A cat toy's silicone mouse rides on a thin stalk that sticks up through a slot. Design the stalk. Heights are from the top of its socket in the moving arm.

The socket is a hole 5.4 mm radially by 4.4 mm at its top, narrowing to 5.2 x 4.2 at its open lower end, 12 mm down. A 0.5 mm chamfer widens its mouth to 6.4 x 5.4 mm. The socket's top face is about 9 x 10 mm. The slot's edges lie at about +20, 8.5 mm inward and 4 mm outward of the stalk's axis. The mouse is 20.6 mm across and 12.4 mm high, centred at +31.2. It is moulded round the stalk's upper end and must never come off or spin.

A paw may pull outward with 10 N or press down with 20 N. Sideways, along the slot, the drive yields below 1 N. The owner must be able to replace stalk and mouse without tools. Indoor use, damp at times. We need 50,000 a year.

The outward pull sets the shape. A 3 mm rod looks slim in the slot, but at the root it would see 302 N mm / 2.65 mm³ = 114 MPa. Damp glass-filled nylon takes about 100. So the stalk grows from 3 mm round at +19 to an ellipse of 6 x 3.6 mm at +1, long side radial. The peak is then 46 MPa, where the round part begins.

I mould it in PA6-GF30 for stiffness, and because it stands the heat when silicone is moulded over it. The mould parts along the axis, so every feature draws.

The head is 11 mm across and 6 mm high, with an eye of 6.5 x 3 mm. Silicone fills the eye and locks the mouse against pull and twist.

A 7.5 mm collar takes the downward load. The split foot has two barbs that catch about 0.5 mm each under the socket. Each leg bends over roughly 10.7 mm, about 0.7 % strain. Pinching them frees the stalk.

The part in CadQuery (millimetres):

```python
"""Stalk, upright on z, with x radial. Heights are above the floor: the socket's top, the brief's zero, is at z = 39."""

import math
import cadquery as cq

DRAFT = 1
SOCKET_Z = 27
SOCKET_TOP_Z = 39
STALK_D = 3
STALK_ROOT_L, STALK_ROOT_W, STALK_TAPER_Z, STALK_FOOT_L, STALK_FOOT_W, STALK_BARB, STALK_SLOT = 6, 3.6, 58, 5, 4, 0.6, 2.1
STALK_HEAD_D, STALK_HEAD_H, STALK_EYE_W, STALK_EYE_H = 11, 6, 6.5, 3  # the mouse's silicone runs through the eye
MOUSE_Z = 70.2


def tan(degrees):
    return math.tan(math.radians(degrees))


def pin(d, z0, z1, draft=DRAFT, lead=0.5):
    """A round boss, d across at z0 and drafted up to z1, where it has a lead-in."""
    r = d / 2 - (z1 - z0) * tan(draft)
    return (
        cq.Workplane("XZ")
        .polyline([(0, z0), (d / 2, z0), (r, z1 - lead), (r - lead, z1), (0, z1)])
        .close()
        .revolve(360, (0, 0, 0), (0, 1, 0))
    )


half, r, head, catch_z = STALK_FOOT_W / 2, STALK_D / 2, STALK_HEAD_D / 2, SOCKET_Z - 0.2
chin, crown = MOUSE_Z - STALK_HEAD_H / 2, MOUSE_Z + STALK_HEAD_H / 2
slot_top = SOCKET_TOP_Z - 1.5
barb = [
    (half, catch_z),
    (half + STALK_BARB, catch_z),
    (half + STALK_BARB, catch_z - 0.5),
    (half - 0.1, SOCKET_Z - 3),
    (STALK_SLOT / 2, SOCKET_Z - 3),
    (STALK_SLOT / 2 - 0.25, slot_top),
]

# below the slot's edges the stalk deepens radially, the way in which the drive does not yield
root = (
    cq.Workplane("XY", origin=(0, 0, SOCKET_TOP_Z + 1))
    .ellipse(STALK_ROOT_L / 2, STALK_ROOT_W / 2)
    .workplane(offset=STALK_TAPER_Z - SOCKET_TOP_Z - 1)
    .circle(r)
    .loft(ruled=True)
)

top = (
    cq.Workplane("XZ")
    .moveTo(0, STALK_TAPER_Z)
    .lineTo(r, STALK_TAPER_Z)
    .lineTo(r, chin - 0.8)
    .tangentArcPoint((r + 0.8, chin), relative=False)
    .lineTo(head - 0.5, chin)
    .tangentArcPoint((head, chin + 0.5), relative=False)
    .lineTo(head, crown - 1)
    .tangentArcPoint((head - 1, crown), relative=False)
    .lineTo(0, crown)
    .close()
    .revolve(360, (0, 0, 0), (0, 1, 0))
)

eye = (
    cq.Workplane("YZ", origin=(0, 0, MOUSE_Z))
    .placeSketch(cq.Sketch().rect(STALK_EYE_W, STALK_EYE_H).vertices().fillet(1))
    .extrude(head + 1, both=True, taper=-DRAFT)
)

collar = pin(7.5, SOCKET_TOP_Z, SOCKET_TOP_Z + 1.5, lead=0.5)

# a split foot latches in the arm, and lets go when its barbs are pinched
foot = (
    cq.Workplane("YZ")
    .polyline([(half, SOCKET_TOP_Z), *barb, *[(-y, z) for y, z in barb[::-1]], (-half, SOCKET_TOP_Z)])
    .close()
    .extrude(STALK_FOOT_L / 2, both=True)
    .edges("|X")
    .filter(lambda e: abs(e.Center().z - slot_top) < 0.01)
    .fillet(0.6)
)

result = root.union(top).cut(eye).union(collar).union(foot)
```
